The stretch-knit seat cover of a back-support suit ends in a hem on each leg, and its raw edge needs protecting and holding to shape while the wearer squats and walks. In millimetres from the middle of the lumbar panel, x outwards and y up, the right leg's edge runs from (161, -302) down to (163, -342), turns with a 29 mm radius, runs to (48, -364), turns with a 20 mm radius and climbs to (25, -333); the knit is 0.5 mm thick with a facing of the same thickness under it. The left leg mirrors this, so 4,000 are needed a year.

A straight tape would have to bend in its own plane round both corners. At the outer one its inside edge would run at 19 mm radius and its outside edge at 30, so it would pucker. The binding is therefore cut to the hem's shape on a steel-rule die, from heavy woven cloth 1 mm thick that doesn't stretch like the knit. Its cut edges are not turned in and would fray if the cloth were untreated, so it is bought soaked through with polyurethane, which locks the yarns and leaves both faces alike.

It is about 11 mm wide all along, and its outer edge stands some 2 mm beyond the knit, so the raw edge is covered even if the panel is laid a little off. It lies flat on the cover and is sewn through to the facing. Turned over, the same piece serves the other leg, so one die makes both.

CAD program (CadQuery, mm):

```python
"""Hem binding."""

import cadquery as cq
import math

WEBBING = 1
HEM_EDGE = [(163, -300, 1), (165, -344, 30), (47, -366, 22), (23, -333, 1)]
HEM_BINDING = [*HEM_EDGE, (32, -326, 1), (52, -354, 11), (154, -335, 19), (152, -300, 1)]


def outline(corners):
    """The closed outline of a list of corners, each rounded by its radius."""
    arcs = []
    for k, (x, y, radius) in enumerate(corners):
        place = cq.Vector(x, y)
        way_in = (place - cq.Vector(*corners[k - 1][:2])).normalized()
        way_out = (cq.Vector(*corners[(k + 1) % len(corners)][:2]) - place).normalized()
        reach = radius * math.tan(way_in.getAngle(way_out) / 2)
        arcs.append((place - way_in * reach, place + way_out * reach))

    sketch = cq.Workplane("XY").moveTo(arcs[-1][1].x, arcs[-1][1].y)
    for start, end in arcs:
        sketch = sketch.lineTo(start.x, start.y).tangentArcPoint((end.x, end.y), relative=False)
    return sketch.close()


corners = HEM_BINDING
thickness = WEBBING

result = outline(corners).extrude(thickness)
```
